Each front wheel of an aircraft trolley is steered by a knuckle that turns on an upright 35 mm kingpin, and this part joins the pin to the wheel's hanger and the steering arm. Measured from the kingpin's axis, the wheel's middle is 260 mm outboard and 45 mm behind; it carries 2.1 kN, doubled over a bump. The hanger below is an upright plate 20 mm thick and 100 mm wide, with its outer face 105 mm outboard and its middle 45 mm behind, and the arm, 40 mm wide, comes from ahead and ends 40 mm before the axis. The port and starboard knuckles are mirror images, and 40 parts are needed a year for work outdoors.

Bending sets this part. A doubled wheel load gives 4.2 kN × 0.26 m = 1.09 kN m at the kingpin. Across the hole, 63 mm of width remains; in 20 mm plate that is 63 × 20² / 6 = 4200 mm³, so the stress is 260 MPa. S235 would yield, so it is S355, which still welds well.

A flat plate does the whole job, cut by laser. The outer edge lies flush with the hanger's outer face and covers its full width. The front edge is 40 mm ahead of the axis, where the arm butts against it. A slanted rear edge drops the corner that carries nothing.

The hole is 35.24 mm, a close slip fit that holds the pin for welding. With no bevels or pockets, the plate can be turned over, and one shape serves both sides.

The model, in build123d:

```python
"""Knuckle plate."""

from functools import cache
from build123d import *

FRONT_BEAM = (990, 70, 100)
REAR_BEAM = (1020, 70, 80)
TRAIL = 45
HANGER = 20
HANGER_WIDTH = 100
KINGPIN = 35
KINGPIN_X = 390
KNUCKLE = (145, 20)


def outline(*corners):
    """The face inside a closed outline."""
    face = Face(Wire.make_polygon([c[:2] for c in corners]))
    for x, y, radius in (c for c in corners if len(c) == 3):
        face = face.fillet_2d(radius, [face.vertices().sort_by_distance((x, y, 0))[0]])
    return face


HANGER_X = (FRONT_BEAM[0] / 2, REAR_BEAM[0] / 2 + HANGER)


@cache
def make_knuckle_plate():
    outer = HANGER_X[0] - KINGPIN_X
    with BuildPart() as plate:
        with BuildSketch():
            add(outline((outer - KNUCKLE[0], -40, 5), (outer, -40), (outer, TRAIL + HANGER_WIDTH / 2), (outer - 40, TRAIL + HANGER_WIDTH / 2), (outer - KNUCKLE[0], 35, 10)))
            Circle(KINGPIN / 2 + 0.12, mode=Mode.SUBTRACT)
        extrude(amount=-KNUCKLE[1])
    return plate.part


result = make_knuckle_plate()
```
